This ring holds the fixed spline of a strain wave actuator. It takes 80 N m of reaction and 200 N m of bending. Heights run from the spline's seat, motor side positive.

- Circular spline: 70 across, twelve M3 clearance holes on 62. The flexspline needs a 53 passage. The motor's mount covers everything above +5.5.
- Mounting wall: face at +2, bore 76. Six M4 screws on 91, the first at 0°, pass from it into the bearing housing.
- Bearing housing: face at −6, 102 across, bore 78 H7. On 91 it has M3 threads at 30° and 210°, for closing the unit on the bench, and a 3 mm dowel at 90°, standing 5.5 proud.
- A shim, 72 × 78, lies on the bearing's outer ring with its top at −9. The shim comes 0.3 to 0.9 thick in steps of 0.01, and is picked to the measured depth so that it nips the outer ring by 0.01 at most. A 69 mm nut turns below −5.5.

Spline and bearing must share an axis within 0.03. Grease inside, sand outside. We need 16 a year.

The ring has to centre two things on one axis and keep screw preload off the bearing. It is turned from both ends in 6061-T6, then drilled and slotted on the mill.

The seat is 70 H6 and 5 deep. Below, a 77.99 spigot enters the housing's bore and ends at −9, on the shim. The flange, 8 thick, lies hard on the housing at −6, so the M4 screws squeeze flange and housing, not the bearing. That holds only with the shim picked to the measured depth: too thick a shim puts their preload on the bearing. A 72 recess clears the turning nut by 1.5 a side and 0.5 above.

These fits alone don't keep spline and bearing within 0.03. The spigot is h6, so it may be 77.981: in a bore of 78.03 it can then sit 0.0245 off the axis, and in a seat of 70.019 a full-size spline can sit 0.0095 off. That is 0.034, before the second chucking and the bearing's own slack in its housing. So each housing must be bored to its own bearing, and each ring turned to that housing and its own spline, with 0.015 of slack at most in any of the three fits, and the seat must run true to the spigot within 0.01 on the dial. The worst is then 3 × 0.0075 + 0.005 = 0.0275.

Twelve M3 threads run through the 5 mm web. At 80 N m each sees 80 / 0.031 / 12 = 215 N.

The dowel meets a radial slot, 3.03 wide and 1 longer than wide. It sets the angle and can't fight the spigot. The two closing screws' heads are sunk 3.5, so the mounting wall bears flat on the flange.

CAD program (build123d, mm):

```python
"""Spline carrier."""

import math
from build123d import *

CLEAR = {3: 3.4, 4: 4.5, 5: 5.5, 6: 6.6}
SLIP = 0.02  # a side, off a spigot
DOWEL_PLAY, DOWEL_TRAVEL = 0.03, 1  # a dowel's second hole is reamed so much over size, or is a slot so much longer than wide
EDGE = 0.5  # lead-in chamfer
DOWN = (Align.CENTER, Align.CENTER, Align.MAX)


class Round(float):
    """A corner radius in a turned profile, where a plain number is a chamfer."""


def ring(pcd, count, start=0):
    """Points on a bolt circle."""
    angles = [math.radians(start + 360 * k / count) for k in range(count)]
    return [(pcd / 2 * math.cos(a), pcd / 2 * math.sin(a)) for a in angles]


def corners(profile):
    """A closed profile's points with chamfers and radii worked in; an arc's end carries its signed radius."""
    out = []
    for before, here, after in zip(profile[-1:] + profile[:-1], profile, profile[1:] + profile[:1]):
        if len(here) == 2:
            out.append(here)
            continue
        p, size = Vector(*here[:2]), here[2]
        a, b = (Vector(*before[:2]) - p).normalized(), (Vector(*after[:2]) - p).normalized()
        rounded = isinstance(size, Round)
        back = size / math.tan(math.radians(a.get_angle(b)) / 2) if rounded else size
        start, end = tuple(p + a * back)[:2], tuple(p + b * back)[:2]
        out += [start, (*end, math.copysign(size, a.cross(b).Z)) if rounded else end]
    return out


def section(profile, plane=Plane.XZ):
    """The face inside a profile."""
    points = corners(profile)
    with BuildSketch(plane) as face:
        with BuildLine():
            for a, b in zip(points, points[1:] + points[:1]):
                RadiusArc(a[:2], b[:2], b[2]) if len(b) == 3 else Line(a[:2], b)
        make_face()
    return face.sketch


def drill(plane, points, d, depth):
    """Holes into the face that the plane lies on."""
    with Locations(*[plane.location * Pos(*p) for p in points]):
        Cylinder(d / 2, depth, align=DOWN, mode=Mode.SUBTRACT)


def dowel_slots(plane, points, d):
    """The sketch of slots along the plane's x: a dowel bears on their flanks and is free lengthwise."""
    with BuildSketch(plane) as slots:
        with Locations(*points):
            SlotCenterToCenter(DOWEL_TRAVEL, d + DOWEL_PLAY)
    return slots.sketch


def top(z):
    return Plane.XY.offset(z)


SPLINE_D = 70
SPLINE_PCD = 62
CUP_ROOM = 53
STAGE_D, STAGE_PCD, STAGE_PILOT = 102, 91, 76
CARRIER_TOP, CARRIER_LOW, CARRIER_SPIGOT = 2, -6, 78
BEARING_TOP = -9.5
HUB_TOP = -5.5
BEARING_SHIM_T = 0.5
SPIGOT_BORE = 72
SPIGOT_END = BEARING_TOP + BEARING_SHIM_T
CLOSING_HOLES, CLOSING_HEAD_D, CLOSING_SINK = ring(STAGE_PCD, 2, 30), 6.5, 3.5  # two M3 close each actuator before it is mounted
STAGE_DOWEL = ring(STAGE_PCD, 1, 90)
STAGE_DOWEL_D = 3
SPIGOT_D = CARRIER_SPIGOT - 0.01
SPLINE_HOLES, STAGE_HOLES = ring(SPLINE_PCD, 12), ring(STAGE_PCD, 6)
CARRIER = [(CUP_ROOM / 2, 0, 0.3), (SPLINE_D / 2, 0), (SPLINE_D / 2, 5, EDGE), (STAGE_PILOT / 2 - SLIP, 5, EDGE), (STAGE_PILOT / 2 - SLIP, CARRIER_TOP),
           (STAGE_D / 2, CARRIER_TOP, EDGE), (STAGE_D / 2, CARRIER_LOW, 0.3), (SPIGOT_D / 2, CARRIER_LOW), (SPIGOT_D / 2, SPIGOT_END, EDGE),
           (SPIGOT_BORE / 2, SPIGOT_END, 0.3), (SPIGOT_BORE / 2, HUB_TOP + 0.5), (CUP_ROOM / 2, HUB_TOP + 0.5, EDGE)]

with BuildPart() as carrier:
    revolve(section(CARRIER), Axis.Z)
    drill(top(0), SPLINE_HOLES, 3, -HUB_TOP)
    drill(top(CARRIER_TOP), STAGE_HOLES, CLEAR[4], CARRIER_TOP - CARRIER_LOW)
    drill(top(CARRIER_TOP), CLOSING_HOLES, CLEAR[3], CARRIER_TOP - CARRIER_LOW)
    drill(top(CARRIER_TOP), CLOSING_HOLES, CLOSING_HEAD_D, CLOSING_SINK)
    slot = dowel_slots(top(CARRIER_LOW).rotated((0, 0, 90)), [(y, -x) for x, y in STAGE_DOWEL], STAGE_DOWEL_D)  # radial: the spigot centres, the dowel only clocks
    extrude(slot, CARRIER_TOP - CARRIER_LOW, mode=Mode.SUBTRACT)

result = carrier.part
```
